This part alone seals and grips a 1.588 mm capillary in an instrument port, and is turned by gloved fingers.

Port, measured down from its face:
- 10-32 UNF thread to 5 mm, minor diameter at least 3.96 mm
- 40 degree (included) seat from there to a 1.65 mm pilot at 8.2 mm
- pilot floor at 10 to 11 mm; the tube must reach it in every port

Requirements:
- Hold the tube against 68 N (345 bar) after tightening to 0.25 N m.
- Do not break at 0.4 N m.
- Release the tube when unscrewed, for reuse.
- Stay within 11 mm across and 15 mm out from the port face.
- Bear water, alcohols, acetonitrile, bleach and concentrated nitric acid, and autoclaving at 121 °C when loose.
- Be easy to see on a white or steel panel.
- 10,000 are needed a year.

Finger torque has to become a squeeze on a smooth tube, so the tip is a 30 degree cone in the 40 degree seat. Its 0.125 mm lip touches first and closes the 0.031 mm of play a side round the tube.

PCTFE bears nitric acid, which attacks PEEK, and yields at about 23 MPa in shear. Alone it would miss the 0.4 N m: bored 1.65 mm, its 3.82 mm thread root would yield right through at 0.31 N m, and even a 3.96 mm root, the most that the port passes, would at 0.35 N m. So a core of Hastelloy C-22 (dry methanol can crack titanium) carries the torque from the head past the thread. It is a piece of its own, and the model below has only the hole for it. It is 16 mm long and bored 1.65 mm, with a diamond knurl 2.9 mm over the teeth and 2.5 mm at their root. At 0.4 N m it sees 161 MPa at that root, and C-22 yields at about 180 MPa in shear.

The core starts 4.5 mm from the tip, so 3.8 mm of it lies within the port. There its teeth load the plastic with 8 MPa in shear at 0.4 N m. The thread takes at least 40% of the torque, so at most 0.24 N m goes on to the nose ahead of the core, which bears 0.31 N m.

The shoulder, 11.9 mm from the tip, stays about 3.6 mm off the port, so only the cone stops the screw. The knurled 9.5 mm head asks 26 N of each finger.

It is turned from red rod. The core is pressed in first, at about 220 °C, so that the plastic melts round its teeth, and the funnel at the back is cut through both, so that no step catches the tube. Then bore, cone and thread are cut in one chucking so that they run true. A moulded parting line would cross the seal. Grip on the tube, estimated at 86 N, needs a pressure test, and the core's hold in the plastic a twist to 0.4 N m.

The part in build123d (millimetres):

```python
"""Fitting. Along Z, with the tip at the origin."""

import math
from build123d import *

TIP_D = 1.9
CONE_L = 3.7
NOSE_D = 3.9  # passes the port's minor diameter of 3.96
NOSE_L = 1.6
PITCH = 0.794
CREST_D = 4.75  # class 2A: 4.65 to 4.80
ROOT_D = 3.82  # shallow, to leave a wall round the core; gives a pitch diameter of 4.26; class 2A: 4.21 to 4.29
ROOT_FLAT = 0.14
THREAD_ANGLE = 60
THREAD_L = 5.5
THREAD_CHAMFER = 0.6  # along the axis, at both ends
THREAD_TURNS = 10  # of the groove, with its run-in over the nose
NECK_D = 4.3
NECK_L = 1.1
NECK_FILLET = 0.4
HEAD_D = 9.5
HEAD_L = 8.9
HEAD_CHAMFER = 0.75
KNURL_TEETH = 31
KNURL_HELIX = 30
KNURL_DEPTH = 0.25
KNURL_ANGLE = 90  # across the groove
KNURL_AXIAL_ANGLE = 2 * math.degrees(math.atan(math.tan(math.radians(KNURL_ANGLE / 2)) / math.sin(math.radians(KNURL_HELIX))))
KNURL_LEAD = math.pi * HEAD_D / math.tan(math.radians(KNURL_HELIX))
CORE_D = 2.7  # hole for the metal core, as drilled; the core's teeth, 2.9 over, melt their way in
CORE_START = 4.5  # from the tip, behind the cone
CORE_LEAD_D = 2  # small funnel that leads the tube out of the core
BORE_D = 1.65  # one size from the tip to the funnel, in the core too
ENTRY_D = 3.6  # funnel that guides the tube in at the back
ENTRY_ANGLE = 60  # of both funnels
THREAD_START = CONE_L + NOSE_L
THREAD_END = THREAD_START + THREAD_L
GROOVE_START = THREAD_END - THREAD_TURNS * PITCH
SHOULDER = THREAD_END + NECK_L
LENGTH = SHOULDER + HEAD_L


def helical_vee(root_d, outer_d, angle, flat, lead, length, left=False):
    """A vee groove that winds round Z from z = 0 up to length, open just beyond outer_d."""
    root, rim = root_d / 2, outer_d / 2 + 0.05
    half = flat / 2 + (rim - root) * math.tan(math.radians(angle / 2))
    floor = [(-flat / 2, root), (flat / 2, root)] if flat else [(0, root)]
    with BuildPart() as groove:
        with BuildLine():
            Helix(lead, length, root, lefthand=left)
        with BuildSketch(Plane.ZX):
            Polygon(*floor, (half, rim), (-half, rim), align=None)
        sweep(is_frenet=True)
    return groove.part


thread_turn = helical_vee(ROOT_D, CREST_D, THREAD_ANGLE, ROOT_FLAT, PITCH, PITCH)
knurl_grooves = [helical_vee(HEAD_D - 2 * KNURL_DEPTH, HEAD_D, KNURL_AXIAL_ANGLE, 0, KNURL_LEAD, HEAD_L, left) for left in (False, True)]
with BuildPart() as fitting:
    with BuildSketch(Plane.XZ) as profile:
        Polygon(
            (0, 0),
            (TIP_D / 2, 0),
            (NOSE_D / 2, CONE_L),
            (NOSE_D / 2, THREAD_START),
            (CREST_D / 2, THREAD_START + THREAD_CHAMFER),
            (CREST_D / 2, THREAD_END - THREAD_CHAMFER),
            (NECK_D / 2, THREAD_END),
            (NECK_D / 2, SHOULDER),
            (HEAD_D / 2, SHOULDER),
            (HEAD_D / 2, LENGTH),
            (0, LENGTH),
            align=None,
        )
        chamfer(profile.vertices().group_by(Axis.X)[-1], HEAD_CHAMFER)
        fillet(profile.vertices().sort_by_distance((NECK_D / 2, SHOULDER))[0], NECK_FILLET)
    revolve(axis=Axis.Z)
    with Locations((0, 0, LENGTH)):
        CounterSinkHole(CORE_D / 2, ENTRY_D / 2, depth=LENGTH - CORE_START, counter_sink_angle=ENTRY_ANGLE)
    with Locations((0, 0, CORE_START)):
        CounterSinkHole(BORE_D / 2, CORE_LEAD_D / 2, counter_sink_angle=ENTRY_ANGLE)
    for turn in range(THREAD_TURNS):
        with Locations((0, 0, GROOVE_START + turn * PITCH)):
            add(thread_turn, mode=Mode.SUBTRACT)
    for groove in knurl_grooves:
        with Locations((0, 0, SHOULDER)), PolarLocations(0, KNURL_TEETH):
            add(groove, mode=Mode.SUBTRACT)

result = fitting.part
```
